Small pushers on a bottle-handling machine move a bar in and out on two guide rods. This part guides one rod.

- Rod: hardened steel, 20 mm diameter. The two rods of a pusher are 530 mm apart and fixed to the same bar.
- Wall that holds the part: the 8 mm web of a steel channel, 84 mm clear between its flanges, which reach 32 mm behind the web. The hole in it is yours to define.
- In front, the bar comes to 5 mm from the web.
- Behind, the rod's end stands 50 mm from the web's back at full stroke, and must stay outside the part.
- Load: 75 N of weight per rod, up to 65 mm in front of the web, or 45 N up to 115 mm in front at the longest stroke. Strokes are up to 100 mm at 100 mm/s.
- It must be replaceable without cutting or pressing.
- 200 a year.

A rod sliding at 100 mm/s under a small load suits a plain bearing. Phosphor bronze runs well on hardened steel and can be turned from bar with bore, shoulder and thread in one chucking, so they are concentric.

An M30 x 1.5 nose screws into the web, and the 36 mm shoulder seats against its back. The nose is 10 mm long, so it stands 2 mm proud and clears the bar by 3 mm. A 5 mm hole in the side takes a hook spanner. It lies 4 mm from the bush's back, which is 36 mm behind the web, so a spanner less than 8 mm thick swings clear of the flanges. At 10 mm from the back it would lie 2 mm inside their ends, and the spanner's handle would strike them unless the thread happened to stop with the handle along the channel.

The body reaches 40 mm behind the web, 10 mm short of the rod's end. With the nose it guides over 50 mm. The overhung weight then puts about 75 x 113 / 50 = 170 N on the front edge.

The bore is 20.25 mm. That play lets two rods on one bar run in two separately tapped holes.

The model, in FreeCAD:

```python
"""Guide bush. The shoulder lies on z = 0, the M30 x 1.5 nose above it."""

import FreeCAD as App
import Part
from FreeCAD import Vector

ROD_D = 20
BUSH_D, BUSH_L, BUSH_THREAD, BUSH_NOSE, BUSH_PLAY = 36, 40, 30, 10, 0.25
SPANNER_HOLE = (5, 4, 4)  # in each bush, for a hook spanner, which swings behind the channel's flanges: diameter, depth, from its back
BUSH_RELIEF = 2.5


def half_section(points):
    """Radius and height, to be revolved about Z."""
    corners = [Vector(x, 0, z) for x, z in points]
    return Part.Face(Part.makePolygon(corners + corners[:1]))


bore, r, t = (ROD_D + BUSH_PLAY) / 2, BUSH_D / 2, BUSH_THREAD / 2
bush = half_section([(bore, 0.5 - BUSH_L), (bore + 0.5, -BUSH_L), (r - 1, -BUSH_L), (r, 1 - BUSH_L), (r, 0), (t - 1.1, 0), (t - 1.1, BUSH_RELIEF), (t, BUSH_RELIEF),
                     (t, BUSH_NOSE - 1), (t - 1, BUSH_NOSE), (bore + 0.5, BUSH_NOSE), (bore, BUSH_NOSE - 0.5)]).revolve(Vector(0, 0, 0), Vector(0, 0, 1), 360)
spanner_hole = Part.makeCylinder(SPANNER_HOLE[0] / 2, SPANNER_HOLE[1] + 1,
                                 Vector(r - SPANNER_HOLE[1], 0, SPANNER_HOLE[2] - BUSH_L), Vector(1, 0, 0))

result = bush.cut(spanner_hole).removeSplitter()
Part.show(result)
```
